A three-blade rotor, 5 m across and turning clockwise from above at 765 rpm, has blades glued from an upper and a lower shell; this is the upper one, needed 72 times a year. With x outward from the mast's axis, the whole blade pulls with 33 kN and lifts up to 3.5 kN, and its root fits a pocket 150.3 mm wide and 30.1 mm high with round sides, from x = 228 to 292, where two bolts in 17.9 mm steel bushes cross it at x = 249, 45 mm either side of the centre line. The two shells also enclose a steel balance bar, 12 mm in diameter and 1,410 mm long, which starts at x = 560 near the leading edge; the blade works in rain.

I rout the shell from phenolic laminate, because that needs no mould and opens the inside for hollowing before gluing. The joint follows the chord.

The root is a plain half slot, 150 mm wide and 15 mm thick. Its half of the pull, 16.5 kN, bears on two 18 mm bush holes: 16,500 / (2 × 18 × 15) = 31 MPa.

Outward, the chord narrows to 76 mm. Twist falls from 11° at x = 460 to 4° at the tip, since the fast outer part needs less angle. The blade also sweeps back by 1.2°, which brings its quarter chord onto the pitch axis at three quarters of the radius.

The hollow leaves a skin that thins to 1.5 mm, a solid nose of 19 mm and a solid tail. At the joint the tail is about 50 mm wide near the root, where bending is greatest, and about 10 mm from x = 1,088. A half-round groove of 12.1 mm takes the bar and its glue.

Rain decides the finish. The tip runs at 2.5 × 765 × 2π / 60 = 200 m/s, and drops at that speed wear away laminate and paint. So I have the glued blade painted from x = 292 outward, and then polyurethane erosion tape, 0.3 mm thick and 50 mm wide, laid over the paint round the leading edge from x = 1,250 to the tip. The tape wears instead, and is renewed before it wears through. It must be alike on all three blades, to keep the rotor in balance. The root gets no paint, since its pocket leaves only (30.1 − 30) / 2 = 0.05 mm above and below; thin epoxy, wiped off while wet, seals it instead.

The part in FreeCAD (millimetres):

```python
"""Upper blade top."""

import math

import FreeCAD as App
import Part
from FreeCAD import Vector

X, Y, Z = Vector(1, 0, 0), Vector(0, 1, 0), Vector(0, 0, 1)


def sin(degrees):
    return math.sin(math.radians(degrees))


def cos(degrees):
    return math.cos(math.radians(degrees))


def tan(degrees):
    return math.tan(math.radians(degrees))


def radial(angle):
    return Vector(cos(angle), sin(angle), 0)


def line(a, b):
    return Part.LineSegment(a, b).toShape()


def arc(a, b, c):
    return Part.Arc(a, b, c).toShape()


ROTOR_R = 2500
FLARE_END = 292
ROOT_X, ROOT_CHORD, ROOT_T = 228, 150, 30
BLADE_BOLTS, BUSH_D = [(249, -45), (249, 45)], 18
BLADE_ROWS = [(ROOT_X + 1, ROOT_CHORD, 0, 0, ROOT_T / 2, ROOT_T / 2, 0), (FLARE_END + 3, ROOT_CHORD, 0, 0, ROOT_T / 2, ROOT_T / 2, 0), (350, ROOT_CHORD, 0, 4, 10.5, 5, 600), (460, 148, 1, 11, 8.5, 1, 520),
              (2030, 128, 20, 5.5, 8, 1, 470), (2160, 122, 34, 5, 8, 1, 440), (2308, 106, 40, 4.5, 8, 1, 360), (ROTOR_R, 76, 7, 4, 5, 1, 280)]
SWEEP = 1.2  # brings the quarter chord onto the pitch axis at three quarters of the radius
swept = lambda x: max(0, x - BLADE_ROWS[1][0]) * tan(SWEEP)


def crown_centre(chord, nose, tail, crown):
    span = chord - nose - tail
    along = ((crown - nose) ** 2 - (crown - tail) ** 2 + span ** 2) / (2 * span)
    return Vector(nose - chord / 2 + along, -math.sqrt((crown - nose) ** 2 - along ** 2), 0)


def on_section(x, rise, twist):
    """From (along the chord, above it) and the side, to the blade's coordinates."""
    return lambda p, side: Vector(x, p.x * cos(twist) + side * p.y * sin(twist) + swept(x),
                                  side * p.y * cos(twist) - p.x * sin(twist) + rise)


def blade_edges(x, chord, rise, twist, nose, tail, crown):
    """Four tangent arcs; the nose points to -y."""
    front, back, at = Vector(nose - chord / 2, 0, 0), Vector(chord / 2 - tail, 0, 0), on_section(x, rise, twist)
    if crown:
        centre = crown_centre(chord, nose, tail, crown)
        a, b, top = [centre + (p - centre).normalize() * crown for p in (front, back, (front + back) * 0.5)]
    else:
        a, b, top = front + Y * nose, back + Y * tail, None
    skin = lambda p, q, side: arc(at(p, side), at(top, side), at(q, side)) if crown else line(at(p, side), at(q, side))
    return [skin(a, b, 1), arc(at(b, 1), at(back + X * tail, 1), at(b, -1)),
            skin(b, a, -1), arc(at(a, -1), at(front - X * nose, 1), at(a, 1))]


def half_edges(side, x, chord, rise, twist, *_):
    """A frame round one half of the section; its first edge lies half a glue line beyond the chord."""
    at = on_section(x, rise, twist)
    corners = [(-0.6 * chord, -0.05), (0.6 * chord, -0.05), (0.6 * chord, 30), (-0.6 * chord, 30)]
    points = [at(Vector(u, v, 0), side) for u, v in corners]
    return [line(a, b) for a, b in zip(points, points[1:] + points[:1])]


BLADE_WALL, SOLID_NOSE, SOLID_TAIL, ROOT_TAIL, HOLLOW_R, RUN_OUT = 1.5, 18, 5, 50, 11, 10
MAIN_ROWS = BLADE_ROWS[3:5]
main_row = lambda share: [a + (b - a) * share for a, b in zip(*MAIN_ROWS)]
HOLLOW_ROWS = [(*MAIN_ROWS[0], RUN_OUT, ROOT_TAIL), (*main_row(0.1), 1, ROOT_TAIL), (*main_row(0.4), 0.5, SOLID_TAIL),
               *((*row, 0, SOLID_TAIL) for row in BLADE_ROWS[4:-1]), (*BLADE_ROWS[-1], RUN_OUT / 2, SOLID_TAIL)]
GROOVE_D = 12.1
WEIGHT_L = 1410
WEIGHT_START = 100
NOSE_LINE = [on_section(x, rise, twist)(Vector(nose - chord / 2, 0, 0), 1) for x, chord, rise, twist, nose, *_ in MAIN_ROWS]
WEIGHT_WAY = (NOSE_LINE[1] - NOSE_LINE[0]).normalize()
WEIGHT_AT = NOSE_LINE[0] + WEIGHT_WAY * WEIGHT_START


def hollow_edges(side, x, chord, rise, twist, nose, tail, crown, shallower, solid_tail):
    """A curved slot that follows the skin: its floor first."""
    centre, at, r = crown_centre(chord, nose, tail, crown) - Y * shallower, on_section(x, rise, twist), crown - BLADE_WALL - HOLLOW_R
    first, last = [math.degrees(math.acos((y - centre.x) / r)) for y in (SOLID_NOSE + HOLLOW_R - chord / 2, chord / 2 - solid_tail - HOLLOW_R)]
    point = lambda angle, turn: at(centre + radial(angle) * r + radial(angle + turn) * HOLLOW_R, side)
    middle = (first + last) / 2
    return [arc(point(first, 0), point(middle, 0), point(last, 0)),
            arc(point(last, 0), point(last, -90), point(last, 180)),
            arc(point(last, 180), point(middle, 180), point(first, 180)),
            arc(point(first, 180), point(first, 90), point(first, 0))]


def lofted(sections):
    return Part.makeLoft([Part.Wire(edges) for edges in sections], True, True)


def groove_end(z, way):
    """Half a ball, turned so that its poles and seam stay clear of the blade."""
    ball = Part.makeSphere(GROOVE_D / 2)
    ball.rotate(Vector(0, 0, 0), Y, way * 45)
    half = Part.makeBox(2 * GROOVE_D, 2 * GROOVE_D, GROOVE_D, Vector(-GROOVE_D, -GROOVE_D, min(0, way * GROOVE_D)))
    return ball.common(half).translated(Z * z)


side = 1

# round-ended groove, with its seam on the open side
groove = Part.makeCylinder(GROOVE_D / 2, WEIGHT_L).multiFuse([groove_end(0, -1), groove_end(WEIGHT_L, 1)])
groove_x = Y.cross(WEIGHT_WAY).normalize() * side
groove_turn = App.Rotation(groove_x, WEIGHT_WAY.cross(groove_x), WEIGHT_WAY, "ZXY")
groove.Placement = App.Placement(WEIGHT_AT, groove_turn)

shell = lofted([blade_edges(*row) for row in BLADE_ROWS])
shell = shell.cut(lofted([half_edges(-side, *row) for row in BLADE_ROWS]))
shell = shell.cut(lofted([hollow_edges(side, *row) for row in HOLLOW_ROWS]))
shell = shell.cut(groove)
for x, y in BLADE_BOLTS:
    shell = shell.cut(Part.makeCylinder(BUSH_D / 2, ROOT_T, Vector(x, y, 0), Z * side))
    # 0.5 mm countersink, run on past the face
    shell = shell.cut(Part.makeCone(BUSH_D / 2, BUSH_D / 2 + 1, 1, Vector(x, y, side * (ROOT_T / 2 - 0.5)), Z * side))

# The glued blade is painted from FLARE_END outward, then taped round the leading edge from x = 1250 to the tip, against rain
result = shell
Part.show(result)
```
